In the shoulder pivot of a lifting arm, a 40 mm pin carries two roller bearings. Screws at the pin's ends clamp the inner rings with up to 30 kN, and something must hold those rings apart so that the bearings are not squeezed. The rings' facing sides are 374 mm apart, centred on the pivot's mid-plane, and may be touched only out to 50 mm diameter. The surrounding bore is 73 mm. The pin is pushed through last, with everything else already in place. Guide rings, cut to suit the part's outside, keep it near the axis until then. The part stands still with the pin, in a greased but damp place. The maker needs 200 a year.

This is a strut that a pin must pass through, so it is a plain tube, turned from S355 and zinc plated against damp.

Its length is the full 374 mm, faced square at both ends, because any error goes straight into the bearings' side load. The bore is 41: half a millimetre all round lets the long pin through without a careful fit. The outside is 48, which keeps the tube on the inner rings and off the seals.

The wall has 489 mm² of steel, so 30 kN presses it with 61 MPa and shortens it by about 0.11 mm, which is allowed for when it is faced. The 0.5 mm chamfers leave about 350 mm² at each end face. The rings' own rounded corners can reach out to 44 mm diameter, so as little as 214 mm² of it may touch, with 140 MPa. Both pressures are easy for this steel. The chamfers also lead the pin in and keep burrs off the rings.

CAD program (CadQuery, mm):

```python
"""Head tube."""

import cadquery as cq

PIVOT_BRG = (40, 80, 28)  # BS2-2208-2RS
PIN_D = 40
UPRIGHT_Y = 225
SPACER_L = 10
HEAD_BOSS_L = 2 * (UPRIGHT_Y - SPACER_L)
DISTANCE_D = 48
DISTANCE_BORE = PIN_D + 1

boss_length = HEAD_BOSS_L

half = boss_length / 2 - PIVOT_BRG[2]

result = (
    cq.Workplane("XY")
    .workplane(offset=-half)
    .circle(DISTANCE_D / 2)
    .circle(DISTANCE_BORE / 2)
    .extrude(2 * half)
    .faces("|Z")
    .edges()
    .chamfer(0.5)
)
```
